Children snap this module into a 3 V circuit to start and stop a toy car; 50,000 are made a year. It carries two press studs 56 mm apart, with 2.5 mm rivet tubes sold for a total grip of 2.3 or 4.3 mm, of which the socket's floor takes 0.5, and a slide switch with a steel frame, whose ears are riveted 10.6 mm either side of its middle and whose two 1.2 mm pins, at ±2.2 mm, reach 4.1 mm below the face it sits on. A brass strip 0.3 mm thick and 3.2 wide runs underneath from each stud to the nearer pin, 6 mm washers back the ear rivets to 2.3 mm below that face, and a welded 1.2 mm cover, bulged 0.9 mm outward under the pins to leave 1 mm for their solder, closes the underside. A neighbour leaves 39 mm from the middle at one end, and hands pull with up to 15 N a stud.

The danger here is the steel frame. If both strips touched the washers of its rivets, the current would bypass the switch.

Bosses 2 mm high under the 1.5 mm top therefore lower the strips to 3.5 mm below the face, which leaves 1.2 mm under the rivets. The pins still pass through the strips by 0.3 mm for soldering. With strip and socket floor the grip is 1.5 + 2 + 0.3 + 0.5 = 4.3 mm, so the longer studs fit.

The body is a moulded ABS tray, 73 x 23 mm with round ends and 5.4 mm deep. It ends 36.5 mm from the middle, inside the 39 mm available. Its 1.8 mm skirt has a ledge that seats the cover, with a 0.3 mm ridge that melts in ultrasonic welding.

The switch sits 5 mm to one side of the studs' line. One slot, 6.8 x 2.4 mm, lets both pins through. The walls draft toward the open side, only the cover's 1.2 mm recess and the holes are straight, and nothing is undercut, so the mould needs no slides.

The part in CadQuery (millimetres):

```python
"""Switch plate."""

import cadquery as cq

PITCH = 28  # stud to stud
WALL = 1.5  # of the modules
DRAFT = 1
ROOT_R = 0.5  # inside corners of mouldings
RIVET_HOLE = 2.6
SKIRT_T = 1.8
COVER_T = 1.2
LEDGE = 0.8
DIRECTOR_W, DIRECTOR_H = 0.4, 0.3  # ridge for the cover's ultrasonic weld: the cover sinks flush with the skirt as it melts
SWITCH_L, SWITCH_W, SWITCH_H, SWITCH_RAISE = 73, 23, 5.4, 2
SWITCH_Y = -5  # the slide switch on its plate
EYELET_X = 10.6
PIN_X = 2.2
PIN_D = 1.2


def switch_outline(z, inset=0.0):
    return cq.Workplane("XY", origin=(0, 0, z)).slot2D(SWITCH_L - 2 * inset, SWITCH_W - 2 * inset)


def tray(outline, height, wall, edge, ledge):
    """A module's body, open below; the ledge seats its cover."""
    body = outline(-height).extrude(height, taper=DRAFT).faces(">Z").edges().fillet(edge)
    room = outline(-height, wall).extrude(height - WALL, taper=DRAFT).faces(">Z").edges().fillet(ROOT_R)
    recess = outline(-height, wall - ledge).extrude(COVER_T)
    # the weld's energy director
    seat = COVER_T - height
    director = (
        outline(seat, wall - 0.05 - DIRECTOR_W)
        .extrude(-DIRECTOR_H, taper=25)
        .cut(outline(seat, wall - 0.05).extrude(-DIRECTOR_H, taper=-25))
    )
    return body.cut(room).cut(recess).union(director)


# bosses for the snaps
bosses = (
    cq.Workplane("XY", origin=(0, 0, -WALL))
    .rarray(2 * PITCH, 1, 2, 1)
    .circle(RIVET_HOLE / 2 + 1)
    .extrude(-SWITCH_RAISE, taper=DRAFT)
)

plate = (
    tray(switch_outline, SWITCH_H, SKIRT_T, 0.6, LEDGE)
    .union(bosses)
    .copyWorkplane(cq.Workplane("XY"))
    .pushPoints([(-PITCH, 0), (PITCH, 0), (-EYELET_X, SWITCH_Y), (EYELET_X, SWITCH_Y)])
    .circle(RIVET_HOLE / 2)
    .cutBlind(-WALL - SWITCH_RAISE)
    .copyWorkplane(cq.Workplane("XY", origin=(0, SWITCH_Y, 0)))
    .slot2D(2 * PIN_X + 2 * PIN_D, 2 * PIN_D)
    .cutBlind(-WALL - SWITCH_RAISE)
)

result = plate
```
